- Covers the clamped seams of a robot arm against dust and splashes (IP54).
- Seat: a groove with a floor of 114 mm diameter, 13 mm wide between two shoulders of 116 mm.
- At three of the five seams one shoulder is a PTFE ring that turns against the cover, at up to 180°/s and a full turn either way. Elsewhere both stand still.
- Two clamp screws lie under it. A fitter must be able to move it aside by hand and use it again.
- Traces of gear grease; 0 to 50 °C.
- People touch the arm here, so no hard edges.
- 30,000 a year.

An endless band has no joint that could leak or catch, and rubber lets it pass the shoulder: from its free bore of 112.8 mm to 116 is a stretch of 2.8 %. In its groove it stays stretched by 1 % and so holds itself. NBR stands the grease and can be pressed in a simple two-part mould.

The sealing happens at the edges. The band is 13.7 mm wide in a 13 mm groove, so each edge is meant to press on its shoulder by 0.35 mm. A full edge 1.8 mm thick would press hard and drag on the turning PTFE. I therefore bevel the outer corners by 1.1 mm, which leaves a lip 0.7 mm thick that can bend. Bevels on the inner corners would make it miss its shoulder: with the band stretched onto the 114 mm floor, the lip would begin at a diameter of 116.2 mm, just outside the shoulder's 116 mm, and only the bevel would touch the shoulder's rim. With the bevels outside, the lip lies between 114 and 115.4 mm, wholly on the shoulder. At 180°/s it rubs at only 0.18 m/s. The same section serves moving and still seams.

The part in CadQuery (millimetres):

```python
"""Arm flat ring."""

import cadquery as cq

ARM_R = 58  # barrel radius
FLAT_RING_T = 1.2
FLAT_RING_TIGHT = 1.2  # the rubber rings are stretched on
SEAL_LIP, SEAL_SQUEEZE = 0.7, 0.35  # thickness of the lip at each edge, and how far each edge reaches beyond the groove's width

r = ARM_R - 1
band = 13

inner, outer, half = r - FLAT_RING_TIGHT / 2, r + FLAT_RING_T, band / 2 + SEAL_SQUEEZE
relief = outer - inner - SEAL_LIP

# The bevels are outside, so that the lips lie low enough to meet the shoulders
result = (
    cq.Workplane("XY")
    .workplane(offset=-half)
    .circle(outer)
    .extrude(2 * half)
    .faces("|Z")
    .edges()
    .chamfer(relief)
    .faces(">Z")
    .workplane()
    .hole(2 * inner)
)
```
